A length gauge is held in its stand by this part alone, which also guides the lower end of the measuring spindle. It goes into a 7 H6 hole, 6 mm deep, in a zinc casting; measured outward from the flat face round that hole, a stand grips 8 h6 over 10 mm of length, the 4.79 h5 spindle slides through with 0.010 to 0.020 mm of play, and the shoulder of the spindle's tip comes as near as 21.3 mm. Careless use puts 100 N along the joint with the casting and a bending moment of 3 N m on it, in a workshop with chips and drips, and 50,000 are needed a year.

The part needs an accurate outside, an accurate bore and a joint that zinc can bear. Stainless 303 turns well and does not rust in the hand. Bore and spigot are turned in one holding so that they run true; the outside is then ground and the bearing honed.

The spigot is 7.015 mm, at most 0.015 mm tight, so retaining compound carries the 100 N. With a 5 mm bore its section modulus is 25 mm³, and 3 N m gives 119 MPa, about half the yield strength.

The 8 mm face runs straight for 16 mm. Only the last 8 mm of the bore is a 4.8 H5 bearing; above it the bore opens to 5 mm, so pressing in and clamping near the casting do not close it on the spindle. The part ends 20.6 mm from the casting's face, 0.7 mm short of the tip. A neck and a 7.3 mm collar finish the outer end.

CAD program (CadQuery, mm):

```python
"""Stem, along Z. The casting's flat face is at Z = -27, and outward from it is toward -Z."""

import cadquery as cq

SEAT_D = 7
SEAT_IN = 21
SEAT_OUT = 27
PRESS = 0.015  # a light fit that the zinc bears; retaining compound holds it
BORE_D = 4.8
RELIEF_D = 5
BEARING_L = 8
STEM_D, STEM_IN, STEM_END = 8, -SEAT_IN, -47.6  # 8 h6, the clamping size of ISO 463
STEM_TAPER, NECK_TOP, NECK_LOW, NECK_D, COLLAR_D = -43, -44.5, -45.5, 6.4, 7.3


seat, r = (SEAT_D + PRESS) / 2, STEM_D / 2
stem = (
    cq.Workplane("XZ")
    .polyline([
        (RELIEF_D / 2, STEM_IN), (seat - 0.15, STEM_IN), (seat, STEM_IN - 0.3),
        (seat, -SEAT_OUT), (r, -SEAT_OUT), (r, STEM_TAPER), (COLLAR_D / 2, NECK_TOP), (NECK_D / 2, NECK_TOP),
        (NECK_D / 2, NECK_LOW), (COLLAR_D / 2 - 0.3, NECK_LOW), (COLLAR_D / 2, NECK_LOW - 0.3),
        (COLLAR_D / 2, STEM_END + 0.3), (COLLAR_D / 2 - 0.3, STEM_END), (BORE_D / 2, STEM_END),
        (BORE_D / 2, STEM_END + BEARING_L), (RELIEF_D / 2, STEM_END + BEARING_L),
    ])
    .close()
    .revolve(360, (0, 0, 0), (0, 1, 0))
)

result = stem
```
